This part carries a small servo motor's fixed bearing and bolts the motor to a machine. Depths run backward from the mounting face; x and y start at the shaft axis.
- Machine: 40 mm bore, 3 mm deep; four M4 screws with 7 mm heads on a 63 mm circle at 45°, fitted from behind.
- Bearing 12 x 28 x 8 at depth 3.5 to 11.5, held both ways: 181 N radial, 45 N forward. A shaft ring 18.1 mm across turns just ahead of it.
- Stator from depth 25.5: 55 mm square, corners open beyond x 17.5, y 18.6. Its winding, 47.5 mm across, reaches forward to 15.5. O-ring 48 x 1 between.
- Four M3 screws at (±24, ±15), pan heads 5.6 x 2.4 seated at depth 3.3.
- Two 3 mm pins at (13.5, 24) and (-13.5, -24), standing 3.5 mm out of the stator.
- Peak torque 3.6 N m, IP54, 1,000 a year.

Pilot, bearing seat and O-ring seat must share one axis, so this is lathe work: 6061-T6 square bar, turned from both ends, then milled. A casting die would not pay at 1,000 a year.

The bearing stands against a 3.5 mm lip. Its 22 mm bore clears the turning ring and still backs the outer race. A groove 29.4 mm across behind the bearing takes a circlip.

The flange is 6 mm thick. Behind it the corners are cut back to the stator's outline, which leaves the M4 heads room. Clipping the flange to 71.5 mm keeps 2 mm of metal outside each hole.

The winding gets a 48 mm room, 10.5 mm deep. The O-ring seat, 0.78 mm deep, squeezes the cord 22% and leaves a 2.1 mm wall at the flats. Notches 3.3 mm deep sink the M3 heads 0.9 mm below the mounting face. Paint stays off that face, the joint and the bores.

The part in FreeCAD (millimetres):

```python
"""Front end bell."""

import math
import FreeCAD as App
import Part
from FreeCAD import Vector

FRAME = 55
FRONT_L = 25.5
RELIEF_X, RELIEF_Y, RELIEF_R = 17.5, 18.6, 4.5  # corner reliefs for the mounting screws
LEAD_IN = 0.4
FLANGE_T, FLANGE_CLIP_D = 6, 71.5
PILOT_D, PILOT_H, PILOT_RECESS_D = 40, 2.5, 32
MOUNT_PCD, MOUNT_HOLE_D = 63, 4.5
LIP_D, LIP_L = 22, 3.5  # the front bearing stands against this lip, and its own seal closes the shaft's exit
CLEAR = {2.5: 2.7, 3: 3.4}
DRILL_POINT = 140


def corners(x, y):
    return [(x, y), (-x, y), (-x, -y), (x, -y)]


def polar(radius, angle):
    return (radius * math.cos(math.radians(angle)), radius * math.sin(math.radians(angle)))


MOUNT_HOLES = [polar(MOUNT_PCD / 2, 45 + 90 * k) for k in range(4)]
TIE_SCREWS = corners(24, 15)
TIE_NOTCH_W = 6.8
TIE_NOTCH_DEPTH = 3.3
DOWEL_CLOSE_D = 3.02
DOWEL_LEAD_IN = 0.3
STACK_PINS = [(13.5, 24), (-13.5, -24)]
PIN_HOLE_L = 4.5
SPIGOT_D = 48
ORING_SEAT_D = 50.8
ORING_SEAT_L = 0.78
FRONT_ROOM_L = 10.5
FRONT_BEARING = (12, 28, 8)
FRONT_BEARING_AT = LIP_L
SEAT_CLOSE = 0.01
BORE_CLIP = (29.4, 1.2, 2.9, 4.8, 2, 5.4)
CLIP_PLAY = 0.1


def oring_mouth(z, way):
    """A housing's mouth: the O-ring's seat, then a lead-in to the bore."""
    floor = z + way * ORING_SEAT_L
    return [(ORING_SEAT_D, z), (ORING_SEAT_D, floor), (SPIGOT_D + 0.4, floor), (SPIGOT_D, floor + way * 0.2)]


def spigot(d, root, tip):
    way = math.copysign(1, tip - root)
    return [(d, root), (d, tip - way * LEAD_IN), (d - 2 * LEAD_IN, tip)]


FRONT_SEAT_D = FRONT_BEARING[1] + SEAT_CLOSE
BORE_CLIP_AT = FRONT_BEARING_AT + FRONT_BEARING[2]
FRONT_ROOM_AT = FRONT_L - FRONT_ROOM_L
PILOT = spigot(PILOT_D, 0, -PILOT_H)
FRONT_RECESS = [(PILOT_RECESS_D + 0.6, -PILOT_H), (PILOT_RECESS_D, 0.3 - PILOT_H), (PILOT_RECESS_D, 0), (LIP_D + 0.6, 0), (LIP_D, 0.3), (LIP_D, LIP_L)]
FRONT_BORE = [(FRONT_SEAT_D, FRONT_BEARING_AT), (FRONT_SEAT_D, FRONT_ROOM_AT - LEAD_IN), (FRONT_SEAT_D + 2 * LEAD_IN, FRONT_ROOM_AT),
              (SPIGOT_D, FRONT_ROOM_AT), *oring_mouth(FRONT_L, -1)[::-1]]


def revolved(points):
    """The solid turned about Z from a closed profile of (radius, z) points."""
    profile = [Vector(r, 0, z) for r, z in points]
    face = Part.Face(Part.makePolygon(profile + [profile[0]]))
    return face.revolve(Vector(0, 0, 0), Vector(0, 0, 1), 360)


def half_section(outline):
    """The half section between a turned outline and the axis."""
    return [(0, outline[0][1]), *[(d / 2, z) for d, z in outline], (0, outline[-1][1])]


def relief(x, y, z):
    block = Part.makeBox(20, 20, FRONT_L, Vector(x - 10, y - 10, z))
    upright = [e for e in block.Edges if e.BoundBox.ZLength > FRONT_L / 2]
    return block.makeFillet(RELIEF_R, upright)


def through_hole(d, x, y):
    return Part.makeCylinder(d / 2, FRONT_L + 2 * PILOT_H, Vector(x, y, -PILOT_H))


def tie_notch(x, y):
    """A round-ended notch, open at the frame's side."""
    r = TIE_NOTCH_W / 2
    side = math.copysign(1, x)
    outer = x + side * TIE_NOTCH_W
    end = Part.Arc(Vector(x, y + r, 0), Vector(x - side * r, y, 0), Vector(x, y - r, 0)).toShape()
    sides = Part.makePolygon([Vector(x, y - r, 0), Vector(outer, y - r, 0), Vector(outer, y + r, 0), Vector(x, y + r, 0)])
    return Part.Face(Part.Wire([end, *sides.Edges])).extrude(Vector(0, 0, TIE_NOTCH_DEPTH))


def blind_hole(d, depth, lead_in):
    """A drilled hole from z = 0 along +z, with its point and its lead-in."""
    point = d / 2 / math.tan(math.radians(DRILL_POINT / 2))
    return revolved([(0, 0), (d / 2 + lead_in, 0), (d / 2, lead_in), (d / 2, depth), (0, depth + point)])


def from_back(places, z):
    """Places on a back face, looking forward."""
    return [App.Placement(Vector(x, y, z), App.Rotation(Vector(1, 0, 0), 180)) for x, y in places]


bell = Part.makeBox(FRAME, FRAME, FRONT_L, Vector(-FRAME / 2, -FRAME / 2, 0))
bell = bell.common(Part.makeCylinder(FLANGE_CLIP_D / 2, FRONT_L))
bell = bell.cut([relief(x, y, FLANGE_T) for x, y in corners(RELIEF_X + 10, RELIEF_Y + 10)])
bell = bell.fuse(revolved(half_section(PILOT))).removeSplitter()
bell = bell.cut(revolved(half_section(FRONT_RECESS + FRONT_BORE)))
bell = bell.cut(Part.makeCylinder(BORE_CLIP[0] / 2, BORE_CLIP[1] + CLIP_PLAY, Vector(0, 0, BORE_CLIP_AT)))
bell = bell.cut([through_hole(MOUNT_HOLE_D, x, y) for x, y in MOUNT_HOLES])
# notches that sink the tie screws' heads
bell = bell.cut([tie_notch(x, y) for x, y in TIE_SCREWS])
bell = bell.cut([through_hole(CLEAR[3], x, y) for x, y in TIE_SCREWS])
pin_hole = blind_hole(DOWEL_CLOSE_D, PIN_HOLE_L, DOWEL_LEAD_IN)
bell = bell.cut([pin_hole.transformed(place.toMatrix()) for place in from_back(STACK_PINS, FRONT_L)])

result = bell.removeSplitter()
Part.show(result)
```
